Hang a small drive motor under a flat plastic frame, with its shaft level. Take the motor's axis and mounting face as the datum: x across the shaft, y along it and away from the motor, z up.

The motor is 28 mm in diameter and weighs 36 g. Its face has M3 threads at (x, z) = (±9.5, 0) and (0, -8), and a turning boss of 4.4 mm diameter round a 3 mm shaft. From y = 5 on, the shaft carries a sleeve of 7 mm diameter with a set screw that reaches 4 mm from the axis.

The frame's underside is at z = 8.5, with holes for M3 screws at x = ±14, y = 11.5. The motor's top rises 5.5 mm past the underside, into a window in the frame from x = -13 to 13 and from y = -21 to 1. The car's skin passes 17 mm below the axis. Peak torque is 0.1 N·m. The car flies, so keep it light. We build 300 a year.

An angle does this job: one leg on the motor's face, one foot under the frame. At 300 a year it is laser cut from 1.5 mm aluminium sheet and bent once, with no tooling. 5052-H32 bends at a 1.5 mm inside radius without cracking.

The foot runs away from the motor, 17 mm long and 38 mm wide, so its two screws can be reached from below. Its lower face is 7 mm above the axis and clears the sleeve's set screw, which sweeps a 4 mm radius, by 3 mm. The peak torque is only 0.1 / 0.028 = 3.6 N at each foot screw.

The upright leg narrows from 38 mm to 8 mm at z = -13. That drops metal which carries nothing, still surrounds the lowest screw and stays 4 mm above the skin. A 5 mm hole frees the turning boss. All screw holes are 3.4 mm, so the motor can be lined up before the screws are tightened.

The part in CadQuery (millimetres):

```python
"""Motor bracket. The origin is on the motor's axis and mounting face; the foot lies under the chassis."""

from math import cos, radians, sin
import cadquery as cq

TYRE_D = 220
HUB_Z = TYRE_D / 2
MODULE = 1
RING_TEETH = 198
DRIVE_TEETH = 40
IDLER_TEETH = 14
PINION_TEETH = 14
DRIVE_R = MODULE * (RING_TEETH - DRIVE_TEETH) / 2
DRIVE_ANGLE = -90
IDLER_ANGLE, PINION_ANGLE = 69, 108  # each from the gear below it
CLEAR_3 = 3.4
DECK_Z, DECK_T = 84, 6
KEEL_Z = DECK_Z - DECK_T
GROUND_HOLES = [(-9.5, 0), (9.5, 0), (0, -8)]
BRACKET_T, BRACKET_BEND, BRACKET_W, BRACKET_FOOT, BRACKET_SCREW, BRACKET_CORNER, BRACKET_BORE = 1.5, 1.5, 38, 17, (14, 11.5), 3, 5
BRACKET_FACE = [(-BRACKET_W / 2, -1), (-4, -13), (4, -13), (BRACKET_W / 2, -1)]


def polar(r, angle, start=(0, 0)):
    return (start[0] + r * cos(radians(angle)), start[1] + r * sin(radians(angle)))


DRIVE_AT = polar(DRIVE_R, DRIVE_ANGLE)
IDLER_AT = polar(MODULE * (DRIVE_TEETH + IDLER_TEETH) / 2, IDLER_ANGLE, DRIVE_AT)
PINION_AT = polar(MODULE * (IDLER_TEETH + PINION_TEETH) / 2, PINION_ANGLE, IDLER_AT)
SHAFT_Z = HUB_Z + PINION_AT[1]

top, bend = KEEL_Z - SHAFT_Z, BRACKET_BEND + BRACKET_T
section = (
    cq.Workplane("YZ")
    .moveTo(0, -20)
    .lineTo(BRACKET_T, -20)
    .lineTo(BRACKET_T, top - bend)
    .tangentArcPoint((bend, top - BRACKET_T), relative=False)
    .lineTo(BRACKET_FOOT, top - BRACKET_T)
    .lineTo(BRACKET_FOOT, top)
    .lineTo(bend, top)
    .tangentArcPoint((0, top - bend), relative=False)
    .close()
    .extrude(BRACKET_W / 2, both=True)
)
face = (
    cq.Workplane("XZ")
    .polyline([*BRACKET_FACE, (BRACKET_W / 2, top), (-BRACKET_W / 2, top)])
    .close()
    .extrude(-BRACKET_FOOT)
    .edges("|Y")
    .edges("not >Z")
    .fillet(BRACKET_CORNER)
    .pushPoints([(0, 0)])
    .hole(BRACKET_BORE)
    .pushPoints(GROUND_HOLES)
    .hole(CLEAR_3)
)
bracket = (
    section.intersect(face)
    .copyWorkplane(cq.Workplane("XY", origin=(0, 0, top)))
    .pushPoints([(s * BRACKET_SCREW[0], BRACKET_SCREW[1]) for s in (-1, 1)])
    .hole(CLEAR_3)
)

result = bracket
```
